A servo motor hangs from this front shield, which also carries the front shaft bearing: 1,127 N sideways, 540 N of thrust and 20 N m of torque, sealed to IP64. From the mounting face, it needs a 110 j6 pilot 3.5 mm high to the front and holes for four M8 screws on a 130 mm circle at 45°; going back come a 45 mm shaft ring that turns from 2.5 to 5 mm, a 47 x 7 mm lip seal from 7 mm, a 52 x 15 mm bearing from 15.5 mm, and at 13 mm the housing, 112 mm high and 121 mm wide, with a 104 mm bore. Three self-sealing M4 screws on a 78 mm circle at 0, 90 and 270° pass through to a plate that clamps the bearing from behind, four M4 tie screws arrive from the rear on a 114 mm circle, 52.5° from horizontal, and 3,000 shields are made a year.

Ears, pockets, hub and ribs in one piece suit die casting in A380, and 3,000 a year carries the die. Fits and joint faces are turned, with 0.4 mm left on them.

The flange is 13 mm thick at the ears. Pockets 10 mm deep between ears and pilot, and cored reliefs behind, keep the sections even. A dished 3.5 mm wall joins the pilot to a 60 mm hub, which leaves 4 mm round the bearing, and eight ribs stiffen it. The bearing seat ends at 30.25 mm, so the outer ring stands out 0.25 mm and the plate clamps the ring, not the hub.

The collar's 46 mm bore leaves 0.5 mm round the shaft ring and shelters the seal. Behind, a 6 mm spigot with a nominal 0.01 mm of play centres the housing, with an O-ring in its groove. The tie-screw threads are blind, so they open no path through the mounting face.

CAD program (build123d, mm):

```python
"""Front shield. z = 0 is the mounting face; z points to the motor's rear, and y up."""

import math
from functools import cache
from build123d import *

STOCK = 0.4  # on cast faces that are machined
DRAFT = 1.5
LONG_DRAFT = 1
CAST_R = 1
LEAD_IN = 0.5
SPIGOT_PLAY = 0.1  # spigot_cut's default, which this part does not use
CLOSE_PLAY = 0.01  # off the diameter of the spigot, which centres the housing
SPIGOT_L = 6
SPIGOT_WALL = 3
GROOVE_W, GROOVE_DEPTH, GROOVE_AT = 2, 1.15, 2  # squeezes the O-ring's 1.5 mm cord by 23 %
PITCH = {2.5: 0.45, 3: 0.5, 4: 0.7, 6: 1}
CLEARANCE = {2.5: 2.9, 3: 3.4, 4: 4.5}
TAP_DRILL = {2.5: 2.05, 3: 2.5, 4: 3.3, 6: 5}
SCREW = 4  # M4, for the tie screws and for the keeper, the plate that clamps the bearing
FRAME = 112
PILOT_D, PILOT_H, RIM_D = 110, 3.5, 103
BOLT_CIRCLE, BOLT_HOLE = 130, 9
BOLT_X = BOLT_CIRCLE / 2 * math.cos(math.radians(45))
EAR_R = FRAME / 2 - BOLT_X
FLANGE_T, FLANGE_RING_D, FLANGE_FLATS = 13, 115.5, 111.6
POCKET_DEPTH, POCKET_R = 10, 4
DISH_D, DISH_Y = 97, 6
DISH_WALL = 3.5
COLLAR_D, COLLAR_BORE, COLLAR_Y = 49.5, 46, 3.5
HUB_D = 60
RIB_T = 3
RELIEF_CIRCLE, RELIEF_W, RELIEF_DEPTH = 110.6, 4, 9  # pockets in the joint face, which core out the thick corners
CORED_LEAD = (2.8, 5)
FRONT_RELIEFS = ((37.5, 47),)
FRONT_BEARING, FRONT_BEARING_Y = (25, 52, 15), 15.5
SEAL, SEAL_Y, SEAL_LIP_D = (30, 47, 7), 7, 42  # DIN 3760, its lip greased and toward the outside
RING_Y = 2.5
RING_T = 2.5
RING_GAP = 0.5
KEEPER_CIRCLE, KEEPER_ANGLES = 78, (0, 90, 270)
KEEPER_HEAD_D = 8.5
KEEPER_SCREW_Y = 9.5
KEEPER_Y = FRONT_BEARING_Y + FRONT_BEARING[2]
KEEPER_BOSS_D = 8.5
NIP = 0.25  # the bearing stands so far out of its seat, for the keeper to clamp even the narrowest of ISO 492
FRONT_BORE = 104
TIE_CIRCLE = 114
TIE_ANGLE = 52.5
TIE_THREAD = 9.2


def polar(diameter, angles):
    return [(diameter / 2 * math.cos(math.radians(a)), diameter / 2 * math.sin(math.radians(a))) for a in angles]


def mirrored(angle):
    return (angle, 180 - angle, 180 + angle, -angle)


def lean(height, angle=DRAFT):
    return height * math.tan(math.radians(angle))


BOLTS = polar(BOLT_CIRCLE, mirrored(45))
TIES = polar(TIE_CIRCLE, mirrored(TIE_ANGLE))
KEEPER_SCREWS = polar(KEEPER_CIRCLE, KEEPER_ANGLES)
UP = (Align.CENTER, Align.CENTER, Align.MIN)
DOWN = (Align.CENTER, Align.CENTER, Align.MAX)


def outline(points, plane=Plane.XY):
    """A polygon; a third number rounds that corner."""
    with BuildSketch(plane) as sketch:
        Polygon(*[p[:2] for p in points], align=None)
        for x, y, radius in (p for p in points if len(p) > 2):
            fillet(sketch.vertices().sort_by_distance((x, y, 0))[0], radius)
    return sketch.sketch


def half_section(*points):
    """Radius and z, to be revolved about z."""
    return outline(points, Plane.XZ)


def walls(part):
    return part.faces().filter_by(lambda f: abs(f.normal_at().Z) < 0.01)


def boss(d, floor, top, angle, radius):
    """Cast with draft, and blended into the floor that it stands on."""
    root = d / 2 + lean(top - floor, angle)
    with BuildPart() as part:
        revolve(half_section((0, floor - 0.5), (root + radius, floor - 0.5), (root + radius, floor), (root, floor, radius), (d / 2, top), (0, top)), Axis.Z)
    return part.part


def blind_thread(d, length):
    """A tapped hole from z = 0 down, drilled two pitches further with a 140 degree point."""
    drill, depth = TAP_DRILL[d] / 2, length + 2 * PITCH[d]
    with BuildPart() as hole:
        revolve(half_section((0, 1), (d / 2, 1), (d / 2, -length), (drill, -length), (drill, -depth), (0, -depth - lean(drill, 20))), Axis.Z)
    return hole.part


def spigot_cut(bore, face, way, reach, play=SPIGOT_PLAY):
    """What the lathe takes off round a spigot with its O-ring groove; it stands on z = face and points along way."""
    r, end = (bore - play) / 2, SPIGOT_L
    floor, inside = bore / 2 - GROOVE_DEPTH, bore / 2 - SPIGOT_WALL - 1
    points = [(reach, 0), (r, 0), (r, GROOVE_AT), (floor, GROOVE_AT), (floor, GROOVE_AT + GROOVE_W), (r, GROOVE_AT + GROOVE_W), (r, end - LEAD_IN), (r - LEAD_IN, end), (inside, end), (inside, end + 1), (reach, end + 1)]
    return half_section(*[(x, face + way * z) for x, z in points])


def reliefs(arcs, z, circle=RELIEF_CIRCLE, width=RELIEF_W):
    """Curved pockets in all four corners."""
    with BuildSketch(Plane.XY.offset(z)) as pockets:
        for start, end in arcs:
            for middle in mirrored((start + end) / 2):
                SlotArc(Edge.make_circle(circle / 2, start_angle=middle - (end - start) / 2, end_angle=middle + (end - start) / 2), width)
    return pockets.sketch


@cache
def front_shield_casting():
    parting, tip = FLANGE_T + STOCK, FLANGE_T + SPIGOT_L + STOCK
    floor, hub_end = DISH_Y + DISH_WALL, KEEPER_Y - NIP + STOCK
    pilot, spigot, room = PILOT_D / 2 + STOCK, FRONT_BORE / 2 + STOCK, FRONT_BORE / 2 - SPIGOT_WALL
    with BuildPart() as shield:
        # ring and ears, with the V-shaped pockets between them
        with BuildSketch(Plane.XY.offset(parting)) as face:
            Circle(FLANGE_RING_D / 2)
            Rectangle(FLANGE_FLATS, FLANGE_FLATS, mode=Mode.INTERSECT)
            with PolarLocations(0, 2, 45, 180):
                SlotCenterToCenter(BOLT_CIRCLE, 2 * EAR_R)
            fillet(face.vertices().filter_by(lambda v: max(abs(v.X), abs(v.Y)) < FRAME / 2 - EAR_R / 2), POCKET_R)
        extrude(amount=-(FLANGE_T + 2 * STOCK))
        # the square web that closes the housing
        with BuildSketch(Plane.XY.offset(parting)):
            RectangleRounded(FLANGE_FLATS, FLANGE_FLATS, EAR_R + 1)
        extrude(amount=POCKET_DEPTH - parting)
        draft(walls(shield), Plane((0, 0, parting), z_dir=(0, 0, -1)), LONG_DRAFT)
        # pilot and spigot
        revolve(half_section((0, 0), (pilot, 0), (pilot - lean(PILOT_H), -PILOT_H - STOCK), (0, -PILOT_H - STOCK)), Axis.Z)
        revolve(half_section((0, parting), (spigot, parting), (spigot - lean(SPIGOT_L), tip), (0, tip)), Axis.Z)
        # the dish with its collar, and the room behind it
        revolve(half_section((0, -PILOT_H - 1), (RIM_D / 2 + lean(1, 17.5), -PILOT_H - 1), (DISH_D / 2, DISH_Y, 2), (COLLAR_D / 2 + 0.4, DISH_Y, CAST_R), (COLLAR_D / 2, COLLAR_Y, 0.5), (0, COLLAR_Y)), Axis.Z, mode=Mode.SUBTRACT)
        revolve(half_section((0, floor), (room - lean(tip - floor, 3), floor, CAST_R), (room, tip), (0, tip)), Axis.Z, mode=Mode.SUBTRACT)
        # bearing hub, screw bosses and ribs
        add(boss(HUB_D, floor, hub_end, DRAFT, 1.5))
        with Locations(*KEEPER_SCREWS):
            add(boss(KEEPER_BOSS_D, floor, hub_end, DRAFT, 2))
        with BuildSketch(Plane.XY.offset(floor - 1)):
            with PolarLocations((HUB_D / 2 + room) / 2, 8):
                Rectangle(room - HUB_D / 2 + 1, RIB_T + 1)
        extrude(amount=tip - floor - 2, taper=3)
        # cored: the ears, the bores, the bolt holes, the counterbores, and leads for the tie screws
        extrude(reliefs(FRONT_RELIEFS, parting), amount=RELIEF_DEPTH, dir=(0, 0, -1), taper=4, mode=Mode.SUBTRACT)
        bearing, seal, lip = FRONT_BEARING[1] / 2 - STOCK, SEAL[1] / 2 - STOCK, SEAL_LIP_D / 2 - STOCK
        step, recess = FRONT_BEARING_Y + STOCK, RING_Y + RING_T + RING_GAP - STOCK
        revolve(half_section((0, 0), (COLLAR_BORE / 2 - STOCK + 0.1, 0), (COLLAR_BORE / 2 - STOCK - 0.1, recess), (lip - 0.1, recess), (lip, SEAL_Y + STOCK), (seal - lean(step - SEAL_Y), SEAL_Y + STOCK), (seal, step), (bearing - lean(hub_end - step), step), (bearing, hub_end), (0, hub_end)), Axis.Z, mode=Mode.SUBTRACT)
        with Locations(*[(x, y, -STOCK) for x, y in BOLTS]):
            Cone(BOLT_HOLE / 2 - STOCK, BOLT_HOLE / 2 - 2 * STOCK, FLANGE_T + 2 * STOCK, align=UP, mode=Mode.SUBTRACT)
        with Locations(*[(x, y, KEEPER_SCREW_Y - STOCK) for x, y in KEEPER_SCREWS]):
            Cone(KEEPER_HEAD_D / 2 - 0.3, KEEPER_HEAD_D / 2 - 0.6, DISH_WALL, align=DOWN, mode=Mode.SUBTRACT)
        with Locations(*[(x, y, parting) for x, y in TIES]):
            Cone(CORED_LEAD[0] / 2 - lean(CORED_LEAD[1], 3), CORED_LEAD[0] / 2, CORED_LEAD[1], align=DOWN, mode=Mode.SUBTRACT)
    return shield.part


hub_end, recess, reach = KEEPER_Y - NIP, RING_Y + RING_T + RING_GAP, FRAME * 0.7
pilot, bearing, seal, lip = PILOT_D / 2, FRONT_BEARING[1] / 2, SEAL[1] / 2, SEAL_LIP_D / 2
with BuildPart() as shield:
    add(front_shield_casting())
    revolve(half_section((reach, 0), (pilot, 0), (pilot, LEAD_IN - PILOT_H), (pilot - LEAD_IN, -PILOT_H), (0, -PILOT_H), (0, -PILOT_H - 1), (reach, -PILOT_H - 1)), Axis.Z, mode=Mode.SUBTRACT)
    revolve(spigot_cut(FRONT_BORE, FLANGE_T, 1, reach, CLOSE_PLAY), Axis.Z, mode=Mode.SUBTRACT)
    revolve(half_section((0, 0), (COLLAR_BORE / 2, 0), (COLLAR_BORE / 2, recess), (lip, recess), (lip, SEAL_Y), (seal, SEAL_Y), (seal, FRONT_BEARING_Y - LEAD_IN), (seal + LEAD_IN, FRONT_BEARING_Y), (bearing, FRONT_BEARING_Y), (bearing, hub_end - LEAD_IN), (bearing + LEAD_IN, hub_end), (reach, hub_end), (reach, hub_end + 1), (0, hub_end + 1)), Axis.Z, mode=Mode.SUBTRACT)
    with Locations(*BOLTS):
        Cylinder(BOLT_HOLE / 2, FLANGE_T, align=UP, mode=Mode.SUBTRACT)
        Cone(BOLT_HOLE / 2 + LEAD_IN, BOLT_HOLE / 2, LEAD_IN, align=UP, mode=Mode.SUBTRACT)
    with Locations(*KEEPER_SCREWS):
        Cylinder(CLEARANCE[SCREW] / 2, KEEPER_Y, align=UP, mode=Mode.SUBTRACT)
        Cylinder(KEEPER_HEAD_D / 2, KEEPER_SCREW_Y, align=UP, mode=Mode.SUBTRACT)
    with Locations(*[(x, y, FLANGE_T) for x, y in TIES]):
        add(blind_thread(SCREW, TIE_THREAD), mode=Mode.SUBTRACT)

result = shield.part
```
